- Fixed tube in the middle of a robot's waist joint. Cables rise through it, and it keeps the joint's grease away from them.
- Datum: underside of the base, where the tube is fixed from below; z up.
- Base: 50 mm bore from z = 0 to 22; four M5 threads on a 64 mm circle. A grease well opens into this bore above z = 11.5, and nothing may leak down past the tube.
- Around it, a reducer's hollow shaft turns, bore 49 mm.
- A lip seal for a 45 mm shaft runs on the tube from z = 141 to 149, at up to 140°/s over ±170°.
- Above the seal, the turning housing has a 46.5 mm hole.
- Contents: 13 cables, 360 mm² of section together, which twist as the joint turns.
- Quantity: 200 a year.

Two leaks must be stopped: a static one at the foot and a running one at the top. C45 gives the lip seal a smooth steel track, and hollow bar saves drilling out the core. Groove and seal track are turned in one chucking, so they are concentric. Turning leaves a fine spiral that can carry grease past the lip, so the track is then plunge-ground to Ra 0.2 to 0.8 µm.

The foot is a 49.96 mm pilot with a 6 mm flange for the four screws. An O-ring groove lies from z = 4 to 7.15, below the grease well. Its 46 mm floor squeezes a 2.5 mm cord by 20 %.

Above the pilot the tube narrows to 45 mm, which suits the seal and leaves 2 mm all round inside the turning shaft. It ends at 152 mm, just past the seal, with a tapered tip that spreads the lip during assembly. A seal for a 45 mm shaft needs a tip of 41.5 mm or less; a short taper to 43 mm would be 1.5 mm too wide, and the lip could catch on its edge and tear. So the taper runs from 45 mm at z = 148 to 41.5 mm at the end. The bore's upper chamfer is 0.5 mm, which leaves a rim 0.75 mm wide; 1 mm would leave only 0.25 mm. The seal reaches up to z = 149, but its lip touches the tube at about z = 144, so it still runs on the full 45 mm.

The bore is 39 mm. The cables fill 30 % of it, so they can twist freely. Both mouths are chamfered for their sake.

CAD program (OpenSCAD, mm):

```openscad
// J1 tube.

$fn = 96;
eps = 0.01;

TURRET_Z = 142;  // lower edge of the turret's skirt above the mounting face
CLEAR_5 = 5.5;
REDUCER_1_OUT_Z = 52;
SEAL_45 = [45, 62, 8];
PILOT_PLAY = 0.04;
J1_SEAT = 10;
J1_OUT_Z = TURRET_Z + J1_SEAT - REDUCER_1_OUT_Z;  // in the base
BASE_UNDER = 78;

TUBE_BORE = 39;
TUBE_PILOT = 50;
TUBE_FLANGE_D = 78;
TUBE_FLANGE_T = 6;
TUBE_PCD = 64;
TUBE_L = 152;

TUBE_GROOVE = [46, 4, 3.15];  // for an O-ring 46 x 2.5, under the drain's well: floor, from, width
TUBE_TIP = [41.5, 4];  // the taper that spreads the seal's lip: diameter at the end, length

// Places the children on a bolt circle.
module ring(pcd, n, start = 0)
    for (k = [0 : n - 1])
        rotate(start + 360 * k / n)
            translate([pcd / 2, 0, 0])
                children();

module j1_tube_profile() {
    r = SEAL_45[0] / 2;
    pilot = (TUBE_PILOT - PILOT_PLAY) / 2;
    floor_r = TUBE_GROOVE[0] / 2;
    at = TUBE_GROOVE[1];
    w = TUBE_GROOVE[2];
    step = J1_OUT_Z - BASE_UNDER - 1;

    polygon([
        [TUBE_BORE / 2 + 1, -TUBE_FLANGE_T],
        [TUBE_FLANGE_D / 2, -TUBE_FLANGE_T],
        [TUBE_FLANGE_D / 2, 0],
        [pilot, 0],
        [pilot, at],
        [floor_r, at],
        [floor_r, at + w],
        [pilot, at + w],
        [pilot, step - 2.5],
        [r, step],
        [r, TUBE_L - TUBE_TIP[1]],
        [TUBE_TIP[0] / 2, TUBE_L],
        [TUBE_BORE / 2 + 0.5, TUBE_L],
        [TUBE_BORE / 2, TUBE_L - 0.5],
        [TUBE_BORE / 2, 1 - TUBE_FLANGE_T]
    ]);
}

module j1_tube()
    difference() {
        rotate_extrude()
            j1_tube_profile();
        ring(TUBE_PCD, 4, 45)
            translate([0, 0, -TUBE_FLANGE_T - eps])
                cylinder(d = CLEAR_5, h = TUBE_FLANGE_T + 2 * eps);
    }

j1_tube();
```
